This tube carries one rotor of a folding drone, and 600 are needed a year. Measured outward from the fold pivot, it is bonded into a 45.4 mm socket between 22 and 97 mm, with a level M4 cross bolt at 81 mm; a motor mount bored 45.1 mm and 86 mm long clamps it with the rotor axis at 605 mm, and an M4 screw from one side, 35 mm beyond that axis, stops it from turning. That screw threads into a lamp holder, whose 40.4 mm spigot reaches 13 mm into the tube's outer end. Peak thrust is 237 N upward. Inside lies a coil of leads 36 mm across, which leaves through the top, 156 mm short of the rotor axis, in a rubber sleeve for a 24 mm hole.

Bending at the socket's mouth governs: 237 N × 0.508 m = 120 N·m. Drawn 6061-T6 tube, 45 mm outside with a 2 mm wall, has a section modulus of 2780 mm³, so the stress is 43 MPa. The tip rises about 2.4 mm. The 41 mm bore clears the coiled leads.

The length is 626 mm, from the bottom of the socket to the outer face of the motor mount.

The 24 mm hole for the leads removes a good part of the upper wall, but only 37 N·m acts there, so the nominal stress stays near 24 MPa. The cross bolt's holes lie at the sides, near the neutral axis. The hole that sets the mount's angle is 4.3 mm instead of 4.5, so that it also locates.

Stock tube needs only sawing, drilling in a jig, which keeps the holes in line with each other, and anodising.

CAD program (CadQuery, mm):

```python
"""Arm tube. x runs outward from the tube's inner end, which lies 22 mm beyond the fold pivot; z is up."""

import cadquery as cq

ROTOR_R = 1000  # centre to each rotor axis
CLEAR = {2.5: 2.9, 3: 3.4, 4: 4.5, 5: 5.5, 6: 6.6}  # clearance holes
CLOSE_M4 = 4.3  # a clearance hole that also locates
HINGE_R = 395
SEAT_X = 22
ARM_BOLT_X = 81
TUBE_D, TUBE_WALL = 45, 2
POD_L = 86
TUBE_L = ROTOR_R + POD_L / 2 - HINGE_R - SEAT_X
ESC_X = -121
ESC_WAY_X = -35
ESC_WAY_D = 24
CLOCKING_X = 35
TUBE_ROTOR_X = TUBE_L - POD_L / 2
TUBE_BOLT_X, TUBE_WAY_X = ARM_BOLT_X - SEAT_X, TUBE_ROTOR_X + ESC_X + ESC_WAY_X

tube = cq.Workplane("YZ").circle(TUBE_D / 2).circle(TUBE_D / 2 - TUBE_WALL).extrude(TUBE_L)

bolt = cq.Workplane("XZ").center(TUBE_BOLT_X, 0).circle(CLEAR[4] / 2).extrude(TUBE_D / 2 + 1, both=True)
way = cq.Workplane("XY").center(TUBE_WAY_X, 0).circle(ESC_WAY_D / 2).extrude(TUBE_D)  # leads to the controller
clocking = (
    cq.Workplane("XZ")
    .center(TUBE_ROTOR_X + CLOCKING_X, 0)
    .circle(CLOSE_M4 / 2)
    .extrude(-TUBE_D)  # clocks the pod
)

result = tube.cut(bolt).cut(way).cut(clocking)
```
